- This block closes the rear of a 38.1 mm bore air cylinder and feeds air to it.
- Datum: the face toward the piston, on the cylinder's axis. A clevis plate bears on the back, 25.4 mm behind.
- Barrel: 38.1 mm inside, 44.45 mm outside. Its end bears 5 mm behind the datum with 35 kN.
- Barrel seal: O-ring 34.5 × 1.8 mm, inside the barrel.
- Four clamping rods, 6.35 mm over their threads, on a 36.3 mm square.
- Bumper washer: 20 × 32 × 8 mm, glued in, 1.6 mm proud of the datum. It takes 13 kN when the piston stops.
- Air: 17.2 bar through a 1/4 NPT port in one side, 14.7 mm behind the datum. It must reach the whole face of a piston resting on the bumper.
- Section: 50.8 mm square.
- Number: 1,200 a year.

I mill the cap from 2 in square 6061-T6 bar, which already has the outside section, and anodise it black.

A groove 5 mm deep takes the barrel's end. Its inner wall is a 38 mm spigot that centres the bore. The O-ring sits in a 35.4 mm gland round that spigot, stretched 2.6%. Where the rods pass, 8 mm reliefs open the groove's outer wall.

The bumper lies in a 32.4 × 6.4 mm recess. On its own it would let air act only inside its 20 mm hole, so two crossed slots, 3 mm wide, run beneath it to its rim. The port opens into a central pocket of 20 mm, 22 mm deep, which leaves a 3.4 mm floor backed by the clevis.

The model, in FreeCAD:

```python
"""Cap."""

import FreeCAD as App
import Part
from FreeCAD import Vector
from math import radians, tan

INCH = 25.4
EDGE = 0.4  # edge break of the machined pieces
DRILL_POINT = 140
PORT_THREAD = 13.1  # in the port it tapers 1 in 16, from 13.6 to 12.7; it is drawn parallel at the mean
BLOCK = 2 * INCH
CAP_L = INCH
TIE_SQUARE = 1.43 * INCH  # NFPA tie-rod pattern
TIE_HOLE = 6.6
GROOVE_ID, GROOVE_OD, GROOVE_DEPTH = 38, 45, 5  # the barrel bears on its floor; its inner wall is the spigot that centres the barrel
TIE_RELIEF = 8  # opens the groove's wall where a tie rod passes
END_GLAND_D, END_GLAND_W, END_GLAND_AT = 35.4, 2.4, 1.2  # round the spigot: the ring is stretched 2.6% and squeezed 23%
END_GLAND_CUTTER = 6  # the T-slot cutter also relieves the groove's outer wall
BUMPER_OD = 32
BUMPER_T = 8
BUMPER_PROUD = INCH / 16
RECESS_D, RECESS_DEPTH = BUMPER_OD + 0.4, BUMPER_T - BUMPER_PROUD  # the bumper's seat, with room to bulge
VENT_W, VENT_L, VENT_DEPTH = 3, 33, RECESS_DEPTH + 1.5  # two crossed slots lead the air under the bumper to the whole face of the resting piston
CAP_PORT = 14.7
PORT_DRILL = 11.4  # the thread's minor diameter at the mouth; the mill doesn't tap the usual 7/16 in hole
PORT_DEPTH, PORT_DRILL_DEPTH = 19.4, 22  # tapped to gauge, right through the wall: 15 of full thread, where a fitting needs 10.2
HEAD_BORE = 20  # the pocket is as wide as the bumper's hole
CAP_POCKET, CAP_POCKET_DEPTH = HEAD_BORE, 22
TIE_SPOTS = [(x * TIE_SQUARE / 2, y * TIE_SQUARE / 2) for x, y in ((1, 1), (-1, 1), (-1, -1), (1, -1))]


def turned(points):
    """Revolves the outline of (diameter, z) points about z."""
    outline = [Vector(d / 2, 0, z) for d, z in points]
    face = Part.Face(Part.makePolygon(outline + outline[:1]))
    return face.revolve(Vector(0, 0, 0), Vector(0, 0, 1), 360)


def ring_cut(inner, outer, z, width):
    return turned([(inner, z), (outer, z), (outer, z + width), (inner, z + width)])


def tapped_hole(thread, depth, drill, drill_depth):
    """What a drill and tap take out, from z = 0 down."""
    point = drill / 2 / tan(radians(DRILL_POINT / 2))
    return turned([(0, 0), (thread, 0), (thread, -depth), (drill, -depth), (drill, -drill_depth), (0, -drill_depth - point)])


def block_outline():
    h = BLOCK / 2
    c = h - EDGE
    corners = [(h, -c), (h, c), (c, h), (-c, h), (-h, c), (-h, -c), (-c, -h), (c, -h)]
    points = [Vector(x, y, 0) for x, y in corners]
    return Part.Face(Part.makePolygon(points + points[:1]))


def square_block(length):
    """A length of the 2 in square section with its four tie-rod holes."""
    block = block_outline().extrude(Vector(0, 0, length))
    block = block.makeChamfer(EDGE, [e for e in block.Edges if e.BoundBox.ZLength < length / 2])
    for x, y in TIE_SPOTS:
        block = block.cut(Part.makeCylinder(TIE_HOLE / 2, length, Vector(x, y, 0)))
    return block


def vent_slot(turn):
    r = VENT_W / 2
    a = VENT_L / 2 - r
    outline = Part.Wire([
        Part.LineSegment(Vector(-a, -r, 0), Vector(a, -r, 0)).toShape(),
        Part.Arc(Vector(a, -r, 0), Vector(a + r, 0, 0), Vector(a, r, 0)).toShape(),
        Part.LineSegment(Vector(a, r, 0), Vector(-a, r, 0)).toShape(),
        Part.Arc(Vector(-a, r, 0), Vector(-a - r, 0, 0), Vector(-a, -r, 0)).toShape(),
    ])
    slot = Part.Face(outline).extrude(Vector(0, 0, VENT_DEPTH))
    return slot.rotated(Vector(0, 0, 0), Vector(0, 0, 1), turn)


def end_block(length, port):
    """The cap without its pocket. The barrel enters the face at z = 0, and the port faces +x."""
    block = square_block(length)
    block = block.cut(turned([(GROOVE_ID - 2 * EDGE, 0), (GROOVE_OD, 0), (GROOVE_OD, GROOVE_DEPTH), (GROOVE_ID, GROOVE_DEPTH), (GROOVE_ID, EDGE)]))
    block = block.cut(ring_cut(END_GLAND_D, END_GLAND_D + 2 * END_GLAND_CUTTER, END_GLAND_AT, END_GLAND_W))
    for x, y in TIE_SPOTS:
        block = block.cut(Part.makeCylinder(TIE_RELIEF / 2, GROOVE_DEPTH, Vector(x, y, 0)))
    block = block.cut(Part.makeCylinder(RECESS_D / 2, RECESS_DEPTH))
    for turn in (45, -45):
        block = block.cut(vent_slot(turn))
    port_hole = tapped_hole(PORT_THREAD, PORT_DEPTH, PORT_DRILL, PORT_DRILL_DEPTH)
    port_hole.Placement = App.Placement(Vector(BLOCK / 2, 0, port), App.Rotation(Vector(0, 1, 0), 90))
    return block.cut(port_hole)


cap = end_block(CAP_L, CAP_PORT)
cap = cap.cut(Part.makeCylinder(CAP_POCKET / 2, CAP_POCKET_DEPTH))

result = cap.removeSplitter()
Part.show(result)
```
